A servo motor's shaft is made in two lengths because the lathes take 300 mm. This is the rear length; it carries the rotor core, rear bearing and encoder. Positions run rearward from the motor's flange face.

- Front length: ends at 39.5 in a 54 mm collar with a 25 mm bore, 10.3 deep. The permanent joint takes 87 N m bending and 111 N m torque.
- Core: bore 50, from 53 to 233, with a key tab 7.9 wide and 2.2 high; slid on from the rear.
- Rings 6.35 wide, bore 49.97, at both ends of the core.
- Bearing: bore 35, from 263 to 280; 450 N.
- Fixed bore of 24 from 290 to 297.
- Encoder: blind bore 12, from 299.5 to 312, with a flat 5 from the axis, in line with the tab; M4 centre screw.
- Up to 120 °C; 3,000 a year.

From pilot to tail the piece is 282.5 mm long, inside the lathe's 300. It is turned from C45 bar and welded to the front length; the seats are then ground with both lengths as one.

A 24.95 mm pilot centres the joint. The weld groove is 6 mm deep in the 54 mm collar, which gives a section modulus of 9,800 mm³: 9 MPa in bending and 6 MPa in shear.

The core's seat is 50.03 mm, a press fit, with a keyway for the torque. The keyway's floor lies 22.5 mm from the axis and the shaft behind is 44 mm across, so the keyway runs out to the rear and the tabs slide straight in. The bearing journal is 35.005 mm.

Behind the journal, a cone narrows the shaft to pass the 24 mm bore. The 11.98 mm tail has its flat on the keyway's side, so the encoder lines up with the core. Relief grooves at the shoulders let the grinding wheel run out.

CAD program (CadQuery, mm):

```python
"""Core shaft. It has the core's keyway and, in line with it, the flat that clocks the encoder to the poles."""

import math
import cadquery as cq

PITCH = {3: 0.5, 4: 0.7, 5: 0.8, 6: 1, 8: 1.25, 10: 1.5, 16: 2}
TAP_DRILL = {3: 2.5, 4: 3.3, 5: 4.2, 6: 5, 8: 6.8, 10: 8.5, 16: 14}
DRILL_POINT = 140
HOUSING_AT = 25
HOUSING_L = 260
REAR_BEARING = (35, 72, 17)
BEARING_FIT = 0.005
REAR_AT = HOUSING_AT + HOUSING_L
REAR_HUB_L = 22
REAR_BEARING_AT = REAR_AT - REAR_HUB_L
STATOR_AT = 53
STACK_L = 180
STATOR_END = STATOR_AT + STACK_L
CORE_BORE = 50
CORE_FIT = 0.03
CORE_KEY_W = 8
CORE_KEY_DEPTH = 2.5
RING_T = 6.35
KEY_H = 8
COLLAR_D = 54
REAR_SHOULDER_D = 44
NECK_D = 26
COLLAR_END, CORE_SEAT_END = STATOR_AT - RING_T, STATOR_END + 9
TAIL_D, TAIL_AT, TAIL_END, TAIL_PLAY, TAIL_THREAD, TAIL_FLAT, TAIL_FLAT_L = 12, 298, 312, 0.02, 13, 5, 7
RELIEF_W, RELIEF_DEPTH = 2, 0.3
JOINT_AT, JOINT_D, JOINT_L, JOINT_PLAY, WELD_DEPTH, WELD_BEVEL = 39.5, 25, 10, 0.05, 6, 30  # the pilot, and the groove for the weld
CORE_KEYWAY = (CORE_KEY_W, CORE_BORE / 2 - CORE_KEY_DEPTH, STATOR_AT - 0.2, CORE_SEAT_END + CORE_KEY_W)


def lean(depth, degrees):
    return depth * math.tan(math.radians(degrees))


def turned(points):
    """A half section (radius, z) revolved about z."""
    return cq.Workplane("XZ").polyline(points).close().revolve(360, (0, 0, 0), (0, 1, 0))


def point_length(d):
    return lean(d / 2, 90 - DRILL_POINT / 2)


def drill_depth(d, thread):
    return thread + 3 * PITCH[d]


def drilled(d, depth):
    """What a drill takes out, from z = 0 down."""
    return turned([(0, 0), (d / 2, 0), (d / 2, -depth), (0, -depth - point_length(d))])


def tapped(d, thread):
    """A blind coarse thread, from z = 0 down."""
    hole = drilled(TAP_DRILL[d], drill_depth(d, thread))
    return hole.union(cq.Workplane("XY").circle(d / 2).extrude(-thread))


def weld_bevel(way):
    """One flank of the weld's groove, from its root outward."""
    return [(COLLAR_D / 2 - WELD_DEPTH, JOINT_AT), (COLLAR_D / 2, JOINT_AT + way * lean(WELD_DEPTH, WELD_BEVEL))]


def core_shaft_steps():
    return [(CORE_BORE + CORE_FIT, COLLAR_END, CORE_SEAT_END),
            (REAR_BEARING[0] + BEARING_FIT, REAR_BEARING_AT, REAR_BEARING_AT + REAR_BEARING[2] + 1),
            (TAIL_D - TAIL_PLAY, TAIL_AT, TAIL_END)]


def core_shaft_profile():
    """From the pilot up to the collar, and from there to the encoder's tail."""
    core, rear, tail = [(d / 2, a, b) for d, a, b in core_shaft_steps()]
    pilot, collar, shoulder = (JOINT_D - JOINT_PLAY) / 2, COLLAR_D / 2, REAR_SHOULDER_D / 2
    front = [(pilot - 0.8, JOINT_AT - JOINT_L), (pilot, JOINT_AT - JOINT_L + 0.8), (pilot, JOINT_AT), *weld_bevel(1)]
    return front, [(collar, core[1] - 0.5), (collar - 0.5, core[1]), (core[0], core[1]), (core[0], core[2] - 2), (core[0] - 0.6, core[2]),
                   (shoulder, core[2]), (shoulder, rear[1] - 0.5), (shoulder - 0.5, rear[1]), (rear[0], rear[1]), (rear[0], rear[2] - 1), (rear[0] - 0.6, rear[2]),
                   (NECK_D / 2, rear[2]), (TAIL_D / 2 + 2, tail[1]), (tail[0], tail[1]), (tail[0], tail[2] - 0.4), (tail[0] - 0.4, tail[2])]


def core_shaft_grooves():
    return [relief(CORE_BORE, COLLAR_END), relief(REAR_BEARING[0], REAR_BEARING_AT), relief(TAIL_D, TAIL_AT)]


def relief(d, start):
    return d - 2 * RELIEF_DEPTH, start, RELIEF_W


def groove_cut(d, start, width):
    return turned([(d / 2, start), (d, start), (d, start + width), (d / 2, start + width)])


def keyway_cut(width, floor, start, end):
    return (
        cq.Workplane("ZX")
        .workplane(offset=floor)
        .center((start + end) / 2, 0)
        .slot2D(end - start + width, width)
        .extrude(KEY_H)
    )


front, back = core_shaft_profile()
shaft = turned([(0, JOINT_AT - JOINT_L), *front, *back, (0, TAIL_END)])
for groove in core_shaft_grooves():
    shaft = shaft.cut(groove_cut(*groove))
shaft = shaft.cut(keyway_cut(*CORE_KEYWAY))
flat = (
    cq.Workplane("XY")
    .box(TAIL_D, TAIL_D, TAIL_FLAT_L, centered=(True, False, False))
    .translate((0, TAIL_FLAT, TAIL_END - TAIL_FLAT_L))
)
shaft = shaft.cut(flat)
shaft = shaft.cut(tapped(4, TAIL_THREAD).translate((0, 0, TAIL_END)))

result = shaft
```
